- Upper half of a clamp that grips a drone's arm tube inside the centre box, 47 mm inboard of the arm's main seat.
- Eight a year.
- Datum: the tube's axis at the middle of the clamp, x outward.
- Tube: 18 mm carbon, rising outward at 2.5 degrees, with a 1 mm chamfer on its inner end.
- Upper plate: its level underside is 20 mm above the datum. M3 bolts come down through it at y = ±13.5.
- Lower half: threaded for those bolts; its top face is 0.3 mm below the datum.
- A replacement arm is pushed in from outside with the bolts slack and the box closed.
- Loads: full thrust presses the tube down into the lower half. A 15 g landing reverses this: 0.5 kg of motor, propeller and their mount, 438 mm outboard of the main seat, pushes up with about 700 N.

The upward push is modest: 700 N on an 18 mm tube over 10.5 mm of bore is 3.7 MPa. So the saddle can be short, and I make it 12 mm long and 36 mm wide, milled from 6061-T6.

It fills the height up to the plate, so the push spreads over its whole top face into the plate, which the bolts help to hold down. Its lower face stops 0.3 mm above the axis. With the other half that leaves a slit of 0.6 mm, so the bolts close on the tube before the halves can touch.

The bore is 18 mm and tilted 2.5 degrees, while the top stays level. The bolts pass through plain 3.4 mm holes, since the threads are in the lower half.

The outer mouth has a 1.5 mm chamfer at 45 degrees. When a new arm comes in, this and the chamfer on the tube's end lift the slack saddle out of the way.

CAD program (CadQuery, mm):

```python
"""Upper saddle."""

from math import cos, radians, sin, tan
import cadquery as cq

SIDES = (-1, 1)
M3_CLEAR = 3.4
BOX_H = 36
DIHEDRAL = 2.5
BLOCK_R = 214
ARM_D = 18
SADDLE_R = 167
SADDLE_L = 12
SADDLE_MOUTH = 1.5
CLAMP_W = 36
CLAMP_SLIT = 0.6
CLAMP_BOLTS = [(0, s * 13.5) for s in SIDES]
SADDLE_Z = BOX_H / 2 - (BLOCK_R - SADDLE_R) * tan(radians(DIHEDRAL))  # the tube's axis over the lower plate
ALONG_ARM = cq.Plane(
    origin=(0, 0, 0),
    xDir=(0, 1, 0),
    normal=(cos(radians(DIHEDRAL)), 0, sin(radians(DIHEDRAL))),
)
low = CLAMP_SLIT / 2
high = BOX_H - SADDLE_Z
hole = M3_CLEAR

arm = cq.Workplane(ALONG_ARM).circle(ARM_D / 2).extrude(SADDLE_L, both=True)
mouth = cq.Solid.makeCone(
    ARM_D / 2 - SADDLE_MOUTH,
    ARM_D / 2 + SADDLE_MOUTH,
    2 * SADDLE_MOUTH,
    pnt=cq.Vector(SADDLE_L / 2 - 2 * SADDLE_MOUTH, 0, SADDLE_L / 2 * tan(radians(DIHEDRAL))),
    dir=cq.Vector(1, 0, 0),
)

body = (
    cq.Workplane("XY", origin=(0, 0, low))
    .box(SADDLE_L, CLAMP_W, high - low, centered=(True, True, False))
    .cut(arm)
    .cut(cq.Workplane(obj=mouth))
    .faces(">Z")
    .workplane(origin=(0, 0, 0))
    .pushPoints(CLAMP_BOLTS)
    .hole(hole)
)

result = body
```
